A lamp's arm slides inside a tubular post, and a screw through the post's wall limits its travel. Design the seat that holds this screw. Distances are from the post's axis.

- Post: steel tube, 15 mm outside and 13 mm inside, with a 5.5 mm hole through one wall.
- Screw: M5 × 10 button head, the head 9.5 mm across. It points at the axis, and its tip must stand 2.5 mm from it when the head is tight.
- Loads on the screw: 25 N along the post, when the lamp is lifted by its arm, and 125 N sideways, 4 mm from the axis, when the arm is swung against the stop.
- The screw can be taken out for repair; the seat stays on the post.
- It is in view on the back of a painted lamp. Yearly need: 3,000.

The post's wall is only 1 mm, too thin for an M5 thread that takes 125 N sideways, so the thread needs its own body outside the tube. With a 10 mm screw and its tip 2.5 mm from the axis, the head must seat 12.5 mm out. That leaves 5 mm of thread above the tube, one screw diameter.

The body is a plain round, 12 mm across, which carries the whole 9.5 mm head. Its back is a saddle of 15.1 mm diameter. The sides reach nearly 3 mm down round the tube, so the seat finds its own line and the braze has a curved area to hold on.

I have it investment cast in steel with the saddle as cast, then drilled and tapped in a jig. It is brazed over the post's hole and painted with the post.

The part in OpenSCAD (millimetres):

```openscad
// Stop nut.

$fn = 96;

BRAZE_GAP = 0.1;
STEM_D = 15;
STOP_SCREW_D = 5;
STOP_NUT_D = 12;
STOP_NUT_H = 5;

eps = 0.01;

// The origin is in its face; its saddle is brazed on the stem.
module stop_nut_casting() {
    difference() {
        translate([0, 0, -STOP_NUT_H - STEM_D / 2])
            cylinder(d = STOP_NUT_D, h = STOP_NUT_H + STEM_D / 2);
        // stem
        translate([0, 0, -STOP_NUT_H - STEM_D / 2])
            rotate([90, 0, 0])
                cylinder(d = STEM_D + BRAZE_GAP, h = 2 * STOP_NUT_D, center = true);
    }
}

module nut() {
    difference() {
        stop_nut_casting();
        translate([0, 0, -STOP_NUT_H - STEM_D / 2 - eps])
            cylinder(d = STOP_SCREW_D, h = STOP_NUT_H + STEM_D / 2 + 2 * eps);
    }
}

nut();
```
